The main beam of a balanced microscope arm, 200 a year, has x along it from the main pivot and z along the pivots, in mm. It turns on pairs of 68 × 15 bearings at x = 0 (z 46 to 110) and x = 880 (z 46 to 98). A 150 mm brake sits at x = 0 on z = 110, with six M6 screws on a 134 mm circle, under a cup of 156 mm bore that three M4 screws hold at z = 103.5. At x = −420 the beam holds a 45 mm shaft, flanged at z = 74 with six M8 screws on a 76 mm circle and steadied at z = 98. Stop pins of 12 mm run at radii of 45 about x = 0, from 226 to 314 degrees, and 66 about x = −420, from 234 to 324 degrees, both counted from x toward y. Inside, a weight 250 long, 76 wide and 57 high (y −43 to 33, z 31 to 88) moves its middle from x = 235 to 699, on a drive screwed at x = 100, 455 and 810, with leads beside it. Below the weight, at z 6 to 28, a levelling tie runs from the main pivot to x = 880, where an 88 mm disc turns at z 28.5 to 42. Leaning 53 degrees from plumb, it carries 43 kg at x = 880 and a push of 2.5 kN along it. To balance this, the shaft at x = −420 carries at least 90 kg.

The beam must be hollow for the weight, the tie and the leads, and needs bored seats at three places. A sand casting in A356 gives both in one piece. It is a box open on its low-z side, so the core is simple and the drive goes in from there. M3 threads in the rim take flat covers.

At the main pivot the load gives 43 × 9.81 × sin 53° × 0.88 = 296 N m. The section there is about 150 mm wide, with side walls of 8 mm and a 6 mm roof, and sees some 3 MPa in bending and 1 MPa from the push along it. Room for the weight sets its size, not strength. It narrows to 112 mm at the elbow and widens to 172 mm at the lower end, round the shaft's flange.

The outside has 1.5 degrees of draft, with 1 on the drum round the main pivot and 2 on the pads at the ends, and machined faces carry 2.5 mm of stock. The drum is cast with a radius of 82.3 at its foot, which its draft brings to 80.4 at the rim, and the rim is turned to 77.9 for the cup. From 81 at the foot it would have only 1.2 mm to turn off and might not clean up. The flat covers follow the drum's foot, so their designer is asked for a radius of 82.3 there, not 81.

Inside, the bearing hubs at x = 0 and 880 are cast 46.5 and 49 mm high, and without draft the core would tear as it leaves its box. They have 1.5 degrees, which adds 1.2 and 1.3 mm to their radius at the roof. The pad round the shaft at x = −420, 18.5 mm high, and the drive's three pads, 6.5 mm high, have the same. The hub's end at x = 880 lies 1.5 mm from the disc that turns there, and a sand casting can be out by as much. So it has 2.5 mm of stock and is faced 92 mm wide at z = 43.5, which also leaves 2 mm round the disc. The hole for the brake's lead stands at 260 degrees, with 6 mm of metal between it and the cup's thread at 270. In line with that thread, the tap drill would run 1.2 mm into it and leave a sharp edge beside the lead. Each stop slot is 13 mm wide and 14 mm deep, with room for a buffer at both ends.

The model, in FreeCAD:

```python
"""Upright."""

import math
import FreeCAD as App
import Part
from FreeCAD import Vector

UPPER, LOWER = 880, 420  # the beam's length above and below the main pivot
UPRIGHT_ANGLE = 57
LEVER_ANGLE = -9
TIE_ANGLE = 9
SWING = (-2, 86)
FOLD = (-12, 78)  # travel of the stop about x = -420, as SWING is of that about x = 0
DRAFT, STOCK = 1.5, 2.5  # on castings
NY = Vector(0, -1, 0)
PZ = Vector(0, 0, 1)
NZ = Vector(0, 0, -1)


def polar(r, angle, about=(0, 0)):
    return about[0] + r * math.cos(math.radians(angle)), about[1] + r * math.sin(math.radians(angle))


def shrunk(wheels, by):
    return [(x, y, r - by) for x, y, r in wheels]


def prism(wheels, z0, z1, draft, edge):
    """The outline round circles (x, y, r), anticlockwise, drawn from z0 up to z1; a negative r is a hollow.

    It narrows by the draft, and its far edge is rounded.
    """
    narrowing = (z1 - z0) * math.tan(math.radians(draft))
    outs = []
    for a, b in zip(wheels, wheels[1:] + wheels[:1]):
        outs.append(math.degrees(math.atan2(b[1] - a[1], b[0] - a[0]) - math.acos((a[2] - b[2]) / math.dist(a[:2], b[:2]))))
    bottom, top, sides = [], [], []
    for i, (x, y, r) in enumerate(wheels):
        before, after = outs[i - 1], outs[i]
        sweep = (after - before) % 360 - 360 * (r < 0)
        following = wheels[(i + 1) % len(wheels)]
        corners = []
        for outline, by, z in ((bottom, 0, z0), (top, narrowing, z1)):
            start, middle, stop = [Vector(*polar(r - by, before + t * sweep, (x, y)), z) for t in (0, 0.5, 1)]
            onward = Vector(*polar(following[2] - by, after, following), z)
            outline.append(Part.Arc(start, middle, stop).toShape())
            outline.append(Part.makeLine(stop, onward))
            corners.append((start, stop, onward))
        (a, b, c), (d, e, f) = corners
        sides.append(Part.makeLine(a, d).revolve(Vector(x, y, 0), Vector(0, 0, math.copysign(1, sweep)), abs(sweep)))
        sides.append(Part.Face(Part.makePolygon([b, c, f, e, b])))
    ends = [Part.Face(Part.Wire(outline)) for outline in (bottom, top)]
    solid = Part.makeSolid(Part.makeShell(sides + ends))
    return solid.makeFillet(edge, [e for e in solid.Edges if e.CenterOfMass.z > z1 - 0.001])


def drafted_disc(r, z0, z1, draft, at=(0, 0)):
    return Part.makeCone(r, r - (z1 - z0) * math.tan(math.radians(draft)), z1 - z0, Vector(*at, z0))


def disc(r, z, height, at=(0, 0)):
    return Part.makeCylinder(r, height, Vector(*at, z))


def arc_slot(r, start, end, width, z, about=(0, 0)):
    def arc(*points):
        return Part.Arc(*[Vector(*p, z) for p in points]).toShape()

    middle, outer, inner = (start + end) / 2, r + width / 2, r - width / 2
    return Part.Face(Part.Wire([
        arc(polar(outer, start, about), polar(outer, middle, about), polar(outer, end, about)),
        arc(polar(outer, end, about), polar(width / 2, end + 90, polar(r, end, about)), polar(inner, end, about)),
        arc(polar(inner, end, about), polar(inner, middle, about), polar(inner, start, about)),
        arc(polar(inner, start, about), polar(width / 2, start - 90, polar(r, start, about)), polar(outer, start, about)),
    ]))


STOP_PIN, BUFFER_D, BUFFER_L = 12, 13, 14  # the arm's stop pins land on polyurethane plugs


def buffer_angles(r, limits):
    past = 2 * math.degrees(math.asin((STOP_PIN + BUFFER_D) / 4 / r))
    return min(limits) - past, max(limits) + past


def buffered_slot(r, limits, z, about=(0, 0)):
    """A stop pin's slot, with room for a buffer in each end."""
    return arc_slot(r, *buffer_angles(r, limits), BUFFER_D, z, about)


def level(points, z):
    return [Vector(p[0], p[1], z) for p in points]


def circle_of(d, count, start=0, about=(0, 0)):
    return [polar(d / 2, start + 360 * k / count, about) for k in range(count)]


def grid(xs, ys):
    return [(x, y) for x in xs for y in ys]


PITCH = {3: 0.5, 4: 0.7, 6: 1, 8: 1.25}
TAP_DRILL = {3: 2.5, 4: 3.3, 6: 5, 8: 6.8}
CLEAR = {5: 5.5}
LEAD_IN = 0.5
RING_FIT = 0.02


def counterbored(points, way, d, depth):
    return [Part.makeCylinder(d / 2, depth, p, way) for p in points]


def drilled(points, way, d, depth):
    return [Part.makeCylinder(d / 2, depth, p, way).fuse(Part.makeCone(d / 2, 0, 0.3 * d, p + way * depth, way)) for p in points]


def tapped(points, way, m, depth):
    """The drill's full diameter goes three pitches under the thread."""
    threads = counterbored(points, way, m, depth)
    pilots = drilled(points, way, TAP_DRILL[m], depth + 3 * PITCH[m])
    return [thread.fuse(pilot) for thread, pilot in zip(threads, pilots)]


def seat(at, way, d, depth):
    """A bored seat with a lead-in."""
    bore = Part.makeCylinder(d / 2, depth, at, way)
    return [bore.fuse(Part.makeCone(d / 2 + LEAD_IN, d / 2, LEAD_IN, at, way))]


def ring_seat(at, way, bearing, depth=None):
    """N7, for a bearing's outer ring."""
    return seat(at, way, bearing[1] - RING_FIT, depth or bearing[2])


B7008 = (40, 68, 15)
BRAKE_PCD, BRAKE_SCREWS = 134, 6

RIM, UPRIGHT_TOP, UPRIGHT_WALL, UPRIGHT_FACE = 3, 96, 8, 98
DRUM_R = 82.3  # at its foot; the draft leaves 2.5 to turn off at the rim
DRUM_TOP = 110
SHAFT_FLANGE, SHAFT_SHOULDER, HUB_END = 18, 46, 43.5
LEVER_SHIFT = 56  # the flange at x = -420 lies so much higher in z than the main shaft's
SWING_STOP_R, FOLD_STOP_R = 45, 66
SWING_STOPS = [UPRIGHT_ANGLE - TIE_ANGLE + 180 + a for a in SWING]
FOLD_STOPS = [UPRIGHT_ANGLE - LEVER_ANGLE + 180 + a for a in FOLD]
LOWER_AT, UPPER_AT = (-LOWER, 0), (UPPER, 0)
UPRIGHT_WHEELS = ((*LOWER_AT, 86), (-315, -110, -50), (0, 0, 76), (*UPPER_AT, 56), (0, 0, 76), (-315, 110, -50))


def upright_blank():
    return prism(UPRIGHT_WHEELS, RIM - STOCK, UPRIGHT_TOP, DRAFT, 12).fuse([
        drafted_disc(DRUM_R, RIM - STOCK, DRUM_TOP + STOCK, 1),
        drafted_disc(52, 80, UPRIGHT_FACE + STOCK, 2, UPPER_AT),
        drafted_disc(82, 80, UPRIGHT_FACE + STOCK, 2, LOWER_AT),
    ]).removeSplitter()


def hanging_boss(r, end, roof, at=(0, 0)):
    """Hangs from the roof, and widens toward it by the draft, so that the core leaves its box whole."""
    return drafted_disc(r, end, roof, -DRAFT, at)


def upright_core():
    roof = UPRIGHT_TOP - 6
    core = prism(shrunk(UPRIGHT_WHEELS, UPRIGHT_WALL), RIM - STOCK, roof, DRAFT, 5)
    core = core.cut([
        hanging_boss(56, HUB_END, roof + 1),
        hanging_boss(52, HUB_END - STOCK, roof + 1, UPPER_AT),
        hanging_boss(82, SHAFT_FLANGE + LEVER_SHIFT - STOCK, roof + 1, LOWER_AT),
        *[hanging_boss(10, DRIVE_Z[2] - STOCK, roof + 1, at) for at in DRIVE_SCREWS],
    ])
    return core.fuse([disc(d / 2, 30, DRUM_TOP, at) for at, d in (((0, 0), 58), (UPPER_AT, 58), (LOWER_AT, 38))])


def rim_half_width(x):
    return 76 - 20 * x / UPPER if x > 0 else 76 + 16.1 * x / 315


UPPER_COVER_SCREWS = [(x, side * (rim_half_width(x) - 4.5)) for x in (190, 420, 650, 840) for side in (1, -1)]
LOWER_COVER_SCREWS = [*[(x, side * (rim_half_width(x) - 4.5)) for x in (-120, -290) for side in (1, -1)], *[polar(81.5, a, LOWER_AT) for a in (130, 230)]]
CUP_R, CUP_SCREW_Z = 78, 103.5
CUP_SCREWS = [(Vector(*polar(-1, a), 0), a) for a in (30, 150, 270)]
LOWER_SHAFT_SCREWS = circle_of(76, 6, 30, LOWER_AT)
LOOP_XS, LOOP_Z = (690, 722), 56  # where the cables leave the upright's back
BRAKE_LEAD, LEVER_LEAD = polar(64, 260), 147  # the brake's lead passes beside the cup's thread at 270
DRIVE_Z = (53, 62, 86)
DRIVE_SCREWS = grid((100, 455, UPPER - 70), (0,))
DRIVE_HOLE, DRIVE_WELL = 6, (11, 7)  # wide holes and flat seats take up the scatter of the bought drive's pitch
PARKED_SCREW = (-300, -30)  # the chrome knob on the lower arm
UPRIGHT_CUTS = [
    Part.makeBox(LOWER + UPPER + 144, 174, STOCK + 1, Vector(-LOWER - 87, -87, RIM - STOCK - 1)),
    *ring_seat(Vector(0, 0, HUB_END), PZ, B7008, SHAFT_SHOULDER + B7008[2] - HUB_END),
    *ring_seat(Vector(*UPPER_AT, HUB_END), PZ, B7008, SHAFT_SHOULDER + B7008[2] - HUB_END),
    buffered_slot(SWING_STOP_R, SWING_STOPS, HUB_END).extrude(PZ * BUFFER_L),
    *counterbored(level(DRIVE_SCREWS, DRIVE_Z[2] - STOCK), PZ, 22.4, STOCK),
    *counterbored(level([UPPER_AT], HUB_END - STOCK), PZ, 92, STOCK),  # a disc turns 1.5 from this face
    *counterbored(level([LOWER_AT], SHAFT_FLANGE + LEVER_SHIFT - STOCK), PZ, 112, STOCK),
    *tapped(level(LOWER_SHAFT_SCREWS, SHAFT_FLANGE + LEVER_SHIFT), PZ, 8, 18),
    disc(DRUM_R, DRUM_TOP, STOCK + 1),
    disc(DRUM_R + 1, UPRIGHT_TOP + 0.5, 14).cut(disc(CUP_R - 0.1, UPRIGHT_TOP + 0.5, 14)),
    *ring_seat(Vector(0, 0, DRUM_TOP), NZ, B7008),
    *tapped(level(circle_of(BRAKE_PCD, BRAKE_SCREWS), DRUM_TOP), NZ, 6, 13),
    *drilled(level([BRAKE_LEAD], DRUM_TOP), NZ, 8, 25),
    disc(53, UPRIGHT_FACE, STOCK + 1, UPPER_AT),
    *ring_seat(Vector(*UPPER_AT, UPRIGHT_FACE), NZ, B7008),
    disc(83, UPRIGHT_FACE, STOCK + 1, LOWER_AT),
    *seat(Vector(*LOWER_AT, UPRIGHT_FACE), NZ, 45.05, 25),
    buffered_slot(FOLD_STOP_R, FOLD_STOPS, UPRIGHT_FACE, LOWER_AT).extrude(NZ * BUFFER_L),
    *counterbored(level(DRIVE_SCREWS, UPRIGHT_TOP), NZ, *DRIVE_WELL),
]
UPRIGHT_HOLES = [
    *tapped(level(UPPER_COVER_SCREWS + LOWER_COVER_SCREWS, RIM), PZ, 3, 9),
    *[c for way, a in CUP_SCREWS for c in tapped(level([polar(CUP_R - 0.1, a)], CUP_SCREW_Z), way, 4, 9)],
    *drilled([Vector(x, 61, LOOP_Z) for x in LOOP_XS], NY, 20, 14),
    *drilled(level([polar(86, LEVER_LEAD, LOWER_AT)], 60), Vector(*polar(-1, LEVER_LEAD), 0), 12, 12),
    *tapped(level([PARKED_SCREW], UPRIGHT_TOP), NZ, 8, 9),
    *drilled(level(DRIVE_SCREWS, UPRIGHT_TOP), NZ, DRIVE_HOLE, 11),
]
UPRIGHT_CLAMPS = drilled(level(grid((-320, 140, 770), (0,)), UPRIGHT_TOP), NZ, CLEAR[5], 13)  # hold it down for machining

result = upright_blank().cut(upright_core())
for cutter in UPRIGHT_CUTS + UPRIGHT_HOLES + UPRIGHT_CLAMPS:
    result = result.cut(cutter)
result = result.removeSplitter()
Part.show(result)
```
